Each padded side of a barber chair has a plywood board inside it, held to the seat by two steel brackets on its inner face. The sitter's hip and thigh rest against that face, so it must feel flat and soft under a 1 mm fabric lining.

Positions are (forward of the column, above the floor), in mm:
- The board's outline is this figure drawn in by 10 mm: (-129, 713), (127, 711), (274, 413), (-179, 413). Its front edge is an arc through (222, 575), its rear edge an arc through (-128, 560). The figure's corners have a 12 mm radius, the upper front one 45 mm.
- The brackets are 90 mm wide, centred at -49 and 152, and rise to 480.
- They are 5 mm thick, and their screw heads add 4.4 mm.
- The brackets are fitted after the lining, which is cut out round them.
- The seat cushion stands beside this face, in front of both brackets. Its top is at 487 with nobody in the chair.

Two a chair, 800 a year.

Steel and screw heads stand 9.4 mm off the board, so a 10 mm layer of foam round them brings the face level. Nothing hard then stands proud of the face. The screw heads lie only 1.6 mm behind the lined face, and foam gives more than that under a hip, so the seat cushion has to shield them: its top is 7 mm above the brackets. Where the cushion sinks under a sitter, the upper screw heads may still be felt. There the face as drawn is not soft enough, and the brackets must change: their holes in the upright leg are to be countersunk, for M8 countersunk screws that lie flush with the steel. That leaves 6 mm up to the lined face, which a 5 mm foam pad under a piece of the 1 mm lining fills, glued over each bracket once its screws are tight. This liner stays as it is.

It is cut from flat foam sheet. The piece has one thickness and no curves through it, so a mould would add nothing.

- **Outline:** the same as the board's, so the two are glued edge to edge.
- **Notches:** two, open at the foot, 92 mm wide and reaching up to 481 mm. That is 1 mm more than the bracket on each side and above, enough to slip the brackets in after the lining is on. The corners have a 3 mm radius, so that the foam does not tear there.

The same blank serves both sides of the chair, turned over.

CAD program (CadQuery, mm):

```python
"""Side liner."""

import cadquery as cq

SEAT_Z = 413
VINYL = 1
CARRIER_T = 5
CARRIER_Z = SEAT_Z - VINYL - CARRIER_T
BRACKET_X = (-49, 152)
BRACKET_W = 90
BRACKET_H = 73
LINER_T = 10
SIDE_RIM = 10
SIDE_OUTER = [(-129, 713), (127, 711), (222, 575), (274, 413), (-179, 413), (-128, 560)]
SIDE_CORNERS = (12, 45, 12, 12)


def side_blank(inset, t):
    """A side lies on its inner face: x forward, y up."""
    rear_top, front_top, front, front_foot, rear_foot, rear = SIDE_OUTER
    blank = (
        cq.Workplane("XY")
        .moveTo(*rear_top)
        .lineTo(*front_top)
        .threePointArc(front, front_foot)
        .lineTo(*rear_foot)
        .threePointArc(rear, rear_top)
        .close()
        .offset2D(-inset)
        .extrude(t)
    )
    # the inset takes its own width off each corner radius
    for (x, y), radius in zip((rear_top, front_top, front_foot, rear_foot), SIDE_CORNERS):
        corner = cq.selectors.NearestToPointSelector((x, y, t / 2))
        blank = blank.edges("|Z").edges(corner).fillet(radius - inset)
    return blank


def bracket_notches(t):
    return (
        cq.Workplane("XY")
        .pushPoints([(x, CARRIER_Z) for x in BRACKET_X])
        .rect(BRACKET_W + 2, 2 * BRACKET_H + 2)
        .extrude(t)
        .edges("|Z")
        .fillet(3)
    )


result = side_blank(SIDE_RIM, LINER_T).cut(bracket_notches(LINER_T))
```
